The fan belt at the engine's front runs inside a sheet guard made in two halves. The far half still lacks its end wall toward the engine and its floor. Sizes are from the engine's middle line and the skid's top.

- **Guard sheet, 2 mm:** its inner face is 440 mm out up to a height of 1,095, then slopes to 160 out at 1,395 and runs level to the middle. It starts 10 mm in front of the gear case and is 344 mm deep.
- **Gear case:** its edge passes through (280, 355), (390, 505), (390, 985) and (220, 1,265).
- **Through the wall:** the crankshaft's hub, radius 110 at height 605, and the fan's bracket, 115 out and up to 1,210.

Openings may be 8 mm at most. For belt changes this half slides 200 mm out, then lifts 160 over a pipe. The other half can slide only 65 before it lifts. Only hands load the guard. Sixty a year.

Wall and floor are one laser-cut blank of 2 mm S235 with a single fold along the bottom. It is as thick as the guard sheet, so the two weld together easily, and the wall's outline covers the sheet's edge.

The wall stands 8 mm off the gear case, the largest gap allowed. A window lets crankshaft and fan bracket through. It is smaller than the gear case, which laps its edges by 40 to 110 mm, so a finger cannot reach round into the belt.

Below the crankshaft the wall and floor run 60 mm past the middle line. The other half slides out only 65 mm, and with the seam there its edge ends 125 mm from the middle, clear of the 110 mm hub as it lifts. This half slides 200 mm, so its own edge ends at 140 mm and clears the hub too.

The floor is 499 mm wide and as deep as the guard, and closes this half from below.

The model, in CadQuery:

```python
"""Far belt guard end."""

import math

import cadquery as cq


def span(limits):
    return limits[1] - limits[0]


FLOOR = 170
WALL_THICK = 2
SET_X, AXIS_Z = 7550, 1100
BEAM_HIGH = 300
SKID_RAIL_HIGH = 25
SKID_TOP = FLOOR + SKID_RAIL_HIGH + BEAM_HIGH
BELT_GUARD_X, BELT_GUARD_TOP = (SET_X + 2390, SET_X + 2734), 1395  # heights are from the skid
BELT_GUARD_SHOULDER = (440, 1095)
BELT_GUARD_SPLIT = -60


def lowered(points, foot, shift=0):
    return [(x - shift, z - foot) for x, z in points]


window = lowered([(0, -140), (260, -140), (330, -40), (330, 400), (150, 620), (0, 620)], SKID_TOP - AXIS_Z)
wide, relief = BELT_GUARD_SHOULDER[0] - 1, 3 * WALL_THICK

# The end sheet reaches over the thickness of the guard's wall, sloping roof and top
shoulder_y, shoulder_z = BELT_GUARD_SHOULDER
roof_y = 160
slope = math.atan2(shoulder_y - roof_y, BELT_GUARD_TOP - shoulder_z)
outline = [
    window[0],
    (BELT_GUARD_SPLIT, window[0][1]),
    (BELT_GUARD_SPLIT, relief),
    (shoulder_y + WALL_THICK, relief),
    (shoulder_y + WALL_THICK, shoulder_z + WALL_THICK * math.tan(slope / 2)),
    (roof_y + WALL_THICK * math.tan(math.pi / 4 - slope / 2), BELT_GUARD_TOP + WALL_THICK),
    (0, BELT_GUARD_TOP + WALL_THICK),
]
sheet = cq.Workplane("YZ").polyline(outline).close().extrude(-WALL_THICK)

# Bent foot: the inside radius is one thickness
foot = (
    cq.Workplane("XZ", origin=(0, wide, 0))
    .moveTo(-WALL_THICK, 2 * relief)
    .lineTo(-WALL_THICK, 2 * WALL_THICK)
    .tangentArcPoint((WALL_THICK, 0), relative=False)
    .lineTo(span(BELT_GUARD_X), 0)
    .lineTo(span(BELT_GUARD_X), WALL_THICK)
    .lineTo(WALL_THICK, WALL_THICK)
    .tangentArcPoint((0, 2 * WALL_THICK), relative=False)
    .lineTo(0, 2 * relief)
    .close()
    .extrude(wide - BELT_GUARD_SPLIT)
)

opening = cq.Workplane("YZ").polyline(window).close().extrude(-WALL_THICK)

result = sheet.union(foot).cut(opening)
```
